A goggle's eyecup has a slit at the temple, 1.5 mm wide, which closes as the lens is clamped. Until it is fully closed, wind and grit blow through it toward the eye. Please close it from inside.

Datum: the slit's middle. The wall is 0.5 mm brass. Two 1.5 mm rivets already pass through it 7.1 mm above the datum, 4.6 mm apart, to hold a bracket outside, and they can be ordered longer. Two more sit 7.1 mm below the datum and move with the slit's lower edge; their round heads inside are 2.6 mm across. Fore and aft of the rivets' middle the wall is flat for about 5 mm, then curves outward both ways. It ends 6.7 mm behind.

The slit's lower edge must stay free to move up by 1.5 mm. There is no load but the wind. The cup is painted after riveting. It takes 60,000 a year to cover both eyes.

Fixed on one side of the slit only, a thin plate can cover it and still let it close. I hang it on the two rivets above, through 1.6 mm holes, so it needs no fastening of its own.

It is a flat blank of 0.3 mm brass, thin enough to lie against the wall and add little to the rivets' grip. Brass takes the cup's paint and doesn't set up corrosion against the wall.

The lower edge reaches 4 mm below the slit's middle. It laps the moving end by 3.25 mm with the slit open, and by 4.75 mm once it has closed. The heads of the lower rivets have then risen to 7.1 - 1.5 - 1.3 = 4.3 mm below the datum, 0.3 mm short of the plate, so it must not reach lower. The width is 12 mm, so the plate covers the whole flat and runs a little past it at both sides, yet stops short of the wall's rear end. The corners are rounded to 1 mm.

CAD program (FreeCAD, mm):

```python
"""Slit cover."""

import FreeCAD as App
import Part
from FreeCAD import Vector

COVER_T, COVER_W, COVER_LAP = 0.3, 12, 4  # riveted inside the upper end, it laps the lower
RIVET_HOLE = 1.6
RIVET_PITCH = 4.6
LUG_L = 9.4
LUG_RIVET = 7.1

COVER_HOLES = [(LUG_RIVET, side * RIVET_PITCH / 2) for side in (1, -1)]

cover = Part.makeBox(
    LUG_L + COVER_LAP, COVER_W, COVER_T, Vector(-COVER_LAP, -COVER_W / 2, -COVER_T)
)
corners = [e for e in cover.Edges if abs(e.tangentAt(e.FirstParameter).z) > 0.99]
cover = cover.makeFillet(1, corners)
holes = [
    Part.makeCylinder(RIVET_HOLE / 2, COVER_T + 2, Vector(x, y, -COVER_T - 1))
    for x, y in COVER_HOLES
]

result = cover.cut(holes)
Part.show(result)
```
